Design the seal holder for a screw conveyor's shaft. One sits inside each end plate and keeps sand at up to 60 °C from the bearing outside. Measure from the shaft's axis and the end plate's inner face, looking from inside the trough.

- Shaft: 40 mm, 60 rpm.
- Seals: two lip seals 40 x 72 x 7, with a lantern ring between them, 71.9 mm outside, 40.2 mm bore, 7.5 mm long. Grease enters at the ring and leaves toward the trough.
- End plate openings to cover: a 60 mm shaft hole, a 30 mm slot reaching 90 mm down, and, at the drive end, M6 holes 71 mm to each side and 56 mm up and down.
- Nipple: M8 x 1, reached through a 20 mm hole, 88 mm out, 15° below horizontal on the right.
- Bearing bolts: four M14 on a 102 mm square, heads inside, sharing 2.9 kN x 2.2 = 6.4 kN of thrust at the drive end.

There the screw's pipe starts 62 mm in. Quantity: 240 a year.

The seal stack sets the thickness. Two seals and the ring take 21.5 mm, so the bore is 22 mm deep, and a 3 mm shoulder behind it makes 25 mm plate. The end plate closes the open side, so the seals need no retaining ring.

The outline is laser-cut from S235: a 164 x 150 mm block that covers the M6 holes, with two 48 mm tongues reaching 104 mm from the axis. One covers the slot; the other covers the grease hole and carries the nipple.

The 72 mm bore and 42 mm throat are machined in one set-up, so they share an axis. The throat clears the shaft by 1 mm all round and lets the used grease out. Bolt holes of 16 mm leave the M14 bolts slack enough for the lantern ring to centre the plate.

A 7 mm grease way is drilled from the tongue's end to the middle of the stack, crosses the nipple's port and is tapped for a plug. Two 6.5 mm holes hold the plate on the mill; the end plate covers them afterwards. It is zinc plated.

The model, in OpenSCAD:

```openscad
// Seal plate. Holds two lip seals and a lantern ring against the inside of an end plate. It is greased from outside, and has nothing to adjust.

$fn = 96;
eps = 0.01;

EDGE_CHAMFER = 1;
CLEARANCE_HOLE_14 = 16;
DRILL_POINT = 140;
NIPPLE_D = 8;
NIPPLE_PITCH = 1;
NIPPLE_TAP_DEPTH = 9;
NIPPLE_DRILL_D = NIPPLE_D - NIPPLE_PITCH;
NIPPLE_DRILL_DEPTH = 12;
UCF_SQUARE = 102;
UCF_HOLES = [for (i = [-1, 1], j = [-1, 1]) [i * UCF_SQUARE / 2, j * UCF_SQUARE / 2]];
SEAL_PLATE_T = 25;
SEAL_PLATE_CORNER = 5;
SEAL_THROAT_D = 42;
SEAL_PLATE_W = 164;  // it covers the end plate's M6 holes
SEAL_PLATE_H = 150;
SEAL_TONGUE_W = 48;  // one covers the drop-out slot, one takes the nipple
SEAL_TONGUE_L = 104;
TOOLING_HOLE_D = 6.5;  // they hold it on the mill, and the end plate closes them
TOOLING_HOLES = [[-62, -10], [62, 10]];
SEAL_D = 72;
SEAL_BORE_DEPTH = 22;
PURGE_R = 88;
PURGE_ANGLE = -15;
PURGE_AT = [PURGE_R * cos(PURGE_ANGLE), PURGE_R * sin(PURGE_ANGLE), 0];
PURGE_TAP_DEPTH = 6.5;


// Of a drill's point or a centre hole.
function cone_depth(d, angle) = d / 2 / tan(angle / 2);

// A blind hole below z = 0, with the drill's point.
module drilled_hole(d, depth) {
    rotate_extrude()
        polygon([
            [0, eps], [d / 2, eps], [d / 2, -depth],
            [0, -depth - cone_depth(d, DRILL_POINT)]
        ]);
}

// A place on a round piece, with Z pointing outward.
module radial(radius, height, angle = 90) {
    rotate([0, 0, angle])
        translate([radius, 0, height])
            rotate([0, 90, 0])
                children();
}

module through_hole(d) {
    translate([0, 0, -eps])
        cylinder(d = d, h = SEAL_PLATE_T + 2 * eps);
}

module seal_plate_outline(throat_d) {
    difference() {
        // inner corners, then outer corners
        offset(r = -SEAL_PLATE_CORNER) offset(delta = SEAL_PLATE_CORNER)
            offset(r = SEAL_PLATE_CORNER) offset(delta = -SEAL_PLATE_CORNER)
                union() {
                    square([SEAL_PLATE_W, SEAL_PLATE_H], center = true);
                    for (angle = [-90, PURGE_ANGLE])
                        rotate(angle)
                            translate([0, -SEAL_TONGUE_W / 2])
                                square([SEAL_TONGUE_L, SEAL_TONGUE_W]);
                }
        circle(d = throat_d);
    }
}

module seal_bore() {
    translate([0, 0, -eps]) {
        cylinder(d = SEAL_D, h = SEAL_BORE_DEPTH + eps);
        cylinder(r1 = SEAL_D / 2 + EDGE_CHAMFER + eps, r2 = SEAL_D / 2 - eps,
                 h = EDGE_CHAMFER + 2 * eps);
    }
}

// the drilling from the nipple to the lantern ring, with its plugged mouth
module purge_way() {
    radial(SEAL_TONGUE_L, SEAL_BORE_DEPTH / 2, PURGE_ANGLE) {
        translate([0, 0, -SEAL_TONGUE_L])
            cylinder(d = NIPPLE_DRILL_D, h = SEAL_TONGUE_L + eps);
        translate([0, 0, -NIPPLE_TAP_DEPTH])
            cylinder(d = NIPPLE_D, h = NIPPLE_TAP_DEPTH + eps);  // M8 x 1
    }
}

module port() {
    translate(PURGE_AT) {
        rotate([180, 0, 0])
            drilled_hole(NIPPLE_DRILL_D, NIPPLE_DRILL_DEPTH);
        translate([0, 0, -eps])
            cylinder(d = NIPPLE_D, h = PURGE_TAP_DEPTH + eps);  // M8 x 1
    }
}

module plate() {
    difference() {
        linear_extrude(SEAL_PLATE_T)
            seal_plate_outline(SEAL_THROAT_D);
        seal_bore();
        purge_way();
        port();
        for (p = UCF_HOLES)
            translate(p) through_hole(CLEARANCE_HOLE_14);
        for (p = TOOLING_HOLES)
            translate(p) through_hole(TOOLING_HOLE_D);
    }
}

plate();
```
